This part lengthens a robot's forearm by 400 mm, between arm and wrist. Measure from the arm's front face along the forearm.

At 0, the arm offers a face 232 mm across, a 124 mm pilot bore 6 mm deep and twelve M10 threads on a 160 circle. At 400, the wrist brings a face 244 mm across and a 196 mm spigot, 5 mm long. Its twelve M8 screws, on a 226 circle, reach 22 mm past its face into your part. Three drive tubes, one inside the other and 60 mm outside, run through the middle and must turn freely.

In a hard stop the joint bends with 10 kN m at the arm and 7 kN m at the wrist. Every kilogram here loads the elbow and the shoulder. The site is hosed down. 500 a year.

A round tube suits bending from any side, since the wrist rolls. In A356 with walls of about 12 mm, 10 kN m gives some 23 MPa at the arm end: light, and strong enough. It is sand cast upright and both ends are milled.

The outside tapers from 232 to 216 mm, then flares to 244 for the wrist's screws.

The M10 threads sit well inside the arm's outline, so their screws go in from within, through a 20 mm inner flange. The bore ahead of that flange is never under 188 mm, so the 185 mm screw seat can be faced through it and a long driver reaches every screw. A crash puts 4 × 10 / (12 × 0.16) = 21 kN on one, below the preload of an M10 tightened as 8.8.

The flange's 108 mm hole clears the drive tubes. A 124 mm spigot and a 196 mm bore align the two joints.

CAD program (CadQuery, mm):

```python
"""Arm extension."""

import cadquery as cq

STOCK = 3  # left on castings where they are machined
PLAY = 0.06  # clearance of a sliding fit
PITCH = {8: 1.25}
CLEAR = {10: 11}

PILOT_HIGH = 5
EXTENSION = 400
ARM_D = 232
JOINT_M, JOINT_CIRCLE, JOINT_COUNT, JOINT_PILOT = 10, 160, 12, 124
BELL_D, NECK_D, JOINT_FLANGE, JOINT_BORE = 244, 216, 20, 108
WRIST_M, WRIST_CIRCLE, WRIST_COUNT, WRIST_PILOT = 8, 226, 12, 196  # so far out that a straight driver of 18 reaches these screws along the wrist's flat sides
WRIST_DEPTH = 25
EXTENSION_BACK = JOINT_CIRCLE + 25  # faced from the wrist's end, through the bore

wrist_bore = WRIST_PILOT / 2 + 2 * PLAY
wrist_floor = EXTENSION - PILOT_HIGH - 1

# half section (r, z)
section = [
    (JOINT_BORE / 2, -PILOT_HIGH),
    (JOINT_PILOT / 2, -PILOT_HIGH),
    (JOINT_PILOT / 2, 0),
    (ARM_D / 2 - 1, 0),
    (ARM_D / 2, STOCK),
    (NECK_D / 2, 325),
    (BELL_D / 2, 358),
    (BELL_D / 2, EXTENSION - STOCK),
    (BELL_D / 2 - 1, EXTENSION),
    (wrist_bore, EXTENSION),
    (wrist_bore, wrist_floor),
    (94, wrist_floor),
    (94, 330),
    (NECK_D / 2 - 12, 290),
    (ARM_D / 2 - 12, JOINT_FLANGE - 1),
    (EXTENSION_BACK / 2 - 0.5, JOINT_FLANGE - 1),
    (EXTENSION_BACK / 2 - 0.75, JOINT_FLANGE),
    (JOINT_BORE / 2, JOINT_FLANGE),
]
rounds = [
    (NECK_D / 2, 325, 60),
    (BELL_D / 2, 358, 25),
    (94, 330, 100),
    (NECK_D / 2 - 12, 290, 100),
    (ARM_D / 2 - 12, JOINT_FLANGE - 1, 10),
]

profile = cq.Sketch().polygon([*section, section[0]])
for r, z, radius in rounds:
    profile = profile.reset().vertices(cq.selectors.NearestToPointSelector((r, z, 0))).fillet(radius)
profile = profile.reset()

tube = cq.Workplane("XZ").placeSketch(profile).revolve(360, (0, 0, 0), (0, 1, 0))

# to the arm
tube = (
    tube.copyWorkplane(cq.Workplane("XY", origin=(0, 0, JOINT_FLANGE)))
    .polarArray(JOINT_CIRCLE / 2, 180 / JOINT_COUNT, 360, JOINT_COUNT)
    .hole(CLEAR[JOINT_M], JOINT_FLANGE + 1)
)

# wrist housing: thread, then the core drilled two pitches deeper
for d, depth in (
    (WRIST_M, WRIST_DEPTH),
    (WRIST_M - PITCH[WRIST_M], WRIST_DEPTH + 2 * PITCH[WRIST_M]),
):
    tube = (
        tube.copyWorkplane(cq.Workplane("XY", origin=(0, 0, EXTENSION)))
        .polarArray(WRIST_CIRCLE / 2, 180 / WRIST_COUNT, 360, WRIST_COUNT)
        .hole(d, depth)
    )

result = tube
```
